The tilt servo of a flying camera mount sticks out sideways from its support arm, where a careless hand or a door frame will find it. Two spacers stand beside it as a guard, and their free ends need tying together.

- Spacers: 6 mm across, 25 mm long, M3 threads in their ends. The second stands 23 mm behind the first, at the same height.
- The servo reaches 22.5 mm out from the same arm. Its underside lies 10 mm above the line through the spacers. It is 16 mm high and 40 mm long, and runs from 7 to 47 mm behind the first spacer.
- A knock from the side must land on this part before the servo.
- Load: the moving part of the mount weighs about 330 g. At 5 g that is 16 N, anywhere on the part.
- It hangs on a powered axis, so keep it light.
- Outdoors; 3,000 a year.

The spacers already stand 2.5 mm beyond the servo, so a flat strip across their ends meets a wall first. But a strip 13 mm wide lies wholly below the servo and ends 17.5 mm short of its rear, so a hand or the edge of a door frame can still strike the servo first. The plate therefore covers the servo's whole end: it reaches 28 mm above the line through the screws and 47 mm behind the front one.

Phenolic laminate of 3 mm, routed from sheet, needs no tool of its own. The plate weighs about 6.5 g, some 5 g more than a 2 mm strip, which is the price of the cover.

The worst knock lands on the upper rear corner, 36 mm from the rear screw: 16 N x 36 mm = 576 N mm. Even if only 13 mm of the plate's width carries that, the modulus is 19.5 mm³ and the stress about 30 MPa, against roughly 100 MPa that the laminate bears in bending. At a stiffness of 7 GPa the corner gives by about 1.2 mm, so it stays off the servo. In 2 mm sheet it would give by 4 mm and strike it.

The same knock tips the plate about the line through its screws, by 16 N x 28 mm = 448 N mm. Tightened to 0.3 N m, the two screws clamp with about 500 N each on spacers of 3 mm radius, which holds 3,000 N mm.

The edges keep at least 6.5 mm from the screws' centres. That leaves 4.9 mm of material beside the 3.2 mm screw holes, enough for an M3 button head to bear on. The plate is 53.5 x 34.5 mm over all, and its corners are rounded to 3 mm, so that they don't catch a sleeve or a lead.

The plate overlaps the servo by 2 mm on every side but the rear, where it is flush. There a driver must pass to the two screws in the servo's rear ears, whose heads lie 2 mm clear of the plate's edge. To change the servo, the plate comes off first, by its own two screws.

The part in FreeCAD (millimetres):

```python
"""Outrigger plate, drawn from the aircraft's origin: x runs aft and y up.

The front screw is at (-201, 107), and the face at z = 0 lies on the spacers' ends.
"""

import FreeCAD as App
import Part
from FreeCAD import Vector

CLEAR_M3 = 3.2
THICK = 3
OUTRIGGER_YS = (-201, -178)
OUTRIGGER_Z = 107
EDGE = 6.5  # least distance from a screw's centre to the plate's edge
SERVO_YS, SERVO_ZS = (-194, -154), (117, 133)  # the servo's end, which the plate covers
OVERLAP = 2  # beyond the servo, except aft, where a driver passes to the screws in its ears
CORNER_R = 3


def holes(d, places):
    """Round holes."""
    return [Part.makeCylinder(d / 2, THICK + 2, Vector(x, y, -1)) for x, y in places]


def slab(points, t):
    outline = Part.makePolygon([Vector(x, y, 0) for x, y in points + points[:1]])
    return Part.Face(outline).extrude(Vector(0, 0, t))


front, low = OUTRIGGER_YS[0] - EDGE, OUTRIGGER_Z - EDGE
back, top = SERVO_YS[1], SERVO_ZS[1] + OVERLAP
plate = slab([
    (front, low),
    (OUTRIGGER_YS[1] + 3, low),
    (back, SERVO_ZS[0] - OVERLAP),
    (back, top),
    (SERVO_YS[0] - OVERLAP, top),
    (front, OUTRIGGER_Z + EDGE),
], THICK)
corners = [e for e in plate.Edges if e.BoundBox.ZLength > THICK / 2]
plate = plate.makeFillet(CORNER_R, corners)

result = plate.cut(holes(CLEAR_M3, [(y, OUTRIGGER_Z) for y in OUTRIGGER_YS]))
Part.show(result)
```
